The floor box that holds a simulator's mains power supply and emergency stop needs a removable, earthed lid that takes a slap on the button. The pan below is 400 mm long and 145.6 mm wide, with end walls 133.6 mm wide and 73.7 mm high and low sides with M4 threads at ±150 mm from the middle, 14 mm above its underside; lengthwise from the same middle, the supply fills −188 to 92 mm up to 43 mm high, and a fan begins at 173 mm. The stop button needs a 22.3 mm hole and 47 mm of depth, and a service socket needs a 19 × 11 mm opening with M3 screws 14 mm to each side; 200 lids are made a year, and our tumbler stops at 300 mm.

A sheet folded down along both long sides closes the box with two bends and no welding. I use 2 mm stainless 304, laser-cut, which stays stiff under the button because each side is a 75 mm deep fold.

Outside it is 150 mm wide, so it slips over the pan with 0.2 mm on each side. The top lies 76 mm above the pan's underside, clear of the end walls, and the sides stop 1 mm above that underside. Four 4.5 mm holes meet the pan's threads.

The button reaches 47 mm down, below the top of the supply, so it can't stand over it. I put it at 120 mm, between supply and fan. The service socket goes in the side wall at the same place, 40 mm up. A 4 mm hole in the top takes a flush earth stud.

At 400 mm the lid is too long to tumble, so brushing gives the finish and breaks the cut edges by 0.3 mm on both faces.

CAD program (build123d, mm):

```python
"""Box lid. z = 0 is its top face, 76 above the pan's underside, and the sides hang down from it; x runs lengthwise from the middle."""

import math
from collections import namedtuple
from functools import cache
from build123d import *

BOTH = (-1, 1)
SHEET = 3
BOX_SIZE = (400, 150, 76)
BOX_T = 2
BOX_SCREW_X, BOX_SCREW_Z, STOP_AT, SOCKET_AT = (-150, 150), 14, (120, -12), (120, 40)
LID_EARTH = (-120, -50)
CLEAR = {2: 2.4, 3: 3.4, 4: 4.5, 5: 5.5, 6: 6.6, 8: 9, 10: 11, 12: 13.5, 20: 21}
EDGE_BREAK, SMALL_HOLE = 0.3, 16  # on cut pieces that are too large to tumble; holes under this size lie under screws and nuts
UP = (0, 0, 1)


def outline(points):
    """A face through the points; a third number rounds that corner."""
    with BuildSketch() as sketch:
        with BuildLine():
            Polyline([p[:2] for p in points], close=True)
        make_face()
        for x, y, *radius in points:
            if radius:
                fillet(sketch.vertices().sort_by_distance((x, y, 0))[0], radius[0])
    face = sketch.face()
    return face if face.normal_at().Z > 0 else -face


def rims(face):
    """The outline, windows and large holes of a face."""
    return [wire for wire in face.wires() if wire.length > math.pi * SMALL_HOLE]


def break_edges(sheet, thick):
    """Chamfers the cut edges of a plate or a folded sheet, on both its skins."""
    skins = [face for face in sheet.faces() if 2 * face.area > 1.2 * thick * sum(wire.length for wire in face.wires())]
    edges = [edge for skin in skins for rim in rims(skin) for edge in rim.edges()]
    chamfer([edge for edge in edges if edges.count(edge) == 1], EDGE_BREAK)


Flange = namedtuple("Flange", "start end leg holes", defaults=((),))


def plain_flange(start, end, depth, holes=(), t=SHEET):
    length = math.dist(start, end)
    return Flange(start, end, [(0, 2 * t), (0, depth), (length, depth), (length, 2 * t)], holes)


def leg_face(flange):
    with BuildSketch() as leg:
        add(outline(flange.leg))
        for along, depth, *size in flange.holes:
            with Locations((along, depth)):
                if len(size) == 1:
                    Circle(size[0] / 2, mode=Mode.SUBTRACT)
                else:
                    RectangleRounded(*size, 1.5, mode=Mode.SUBTRACT)
    return leg.face()


def fold(flanges, t=SHEET):
    """Adds each bend, with an inner radius of one thickness, and its leg."""
    for flange in flanges:
        start, end = Vector(flange.start), Vector(flange.end)
        along = (end - start).normalized()
        out = along.cross(Vector(UP))
        edge = Face(Wire.make_polygon([start, end, end - Vector(0, 0, t), start - Vector(0, 0, t)]))
        revolve(edge, Axis(start - Vector(0, 0, 2 * t), along), 90)
        extrude(Plane(start + out * 2 * t, x_dir=along, z_dir=out * -1) * leg_face(flange), t, dir=out * -1)


BOX_L, BOX_W, BOX_H = BOX_SIZE
BOX_BEND = 2 * BOX_T
SOCKET_CUT, SOCKET_SCREW = (19, 11), 14
STUD_D = 4


def lid_flanges():
    x, y = BOX_L / 2, BOX_W / 2 - BOX_BEND
    screws = [(x + s, BOX_H - BOX_SCREW_Z, CLEAR[4]) for s in BOX_SCREW_X]
    along, depth = x + SOCKET_AT[0], BOX_H - SOCKET_AT[1]
    socket = [(along, depth, *SOCKET_CUT), *((along + s * SOCKET_SCREW, depth, CLEAR[3]) for s in BOTH)]
    return [plain_flange((-x, -y), (x, -y), BOX_H - 1, screws + socket, BOX_T), plain_flange((x, y), (-x, y), BOX_H - 1, screws, BOX_T)]


def lid_face():
    with BuildSketch() as top:
        Rectangle(BOX_L, BOX_W - 2 * BOX_BEND)
        with Locations(STOP_AT):
            Circle(22.3 / 2, mode=Mode.SUBTRACT)
        with Locations(LID_EARTH):
            Circle(STUD_D / 2, mode=Mode.SUBTRACT)
    return top.face()


@cache
def make_box_lid():
    with BuildPart() as lid:
        extrude(lid_face(), -BOX_T)
        fold(lid_flanges(), BOX_T)
        break_edges(lid, BOX_T)
    return lid.part


result = make_box_lid()
```
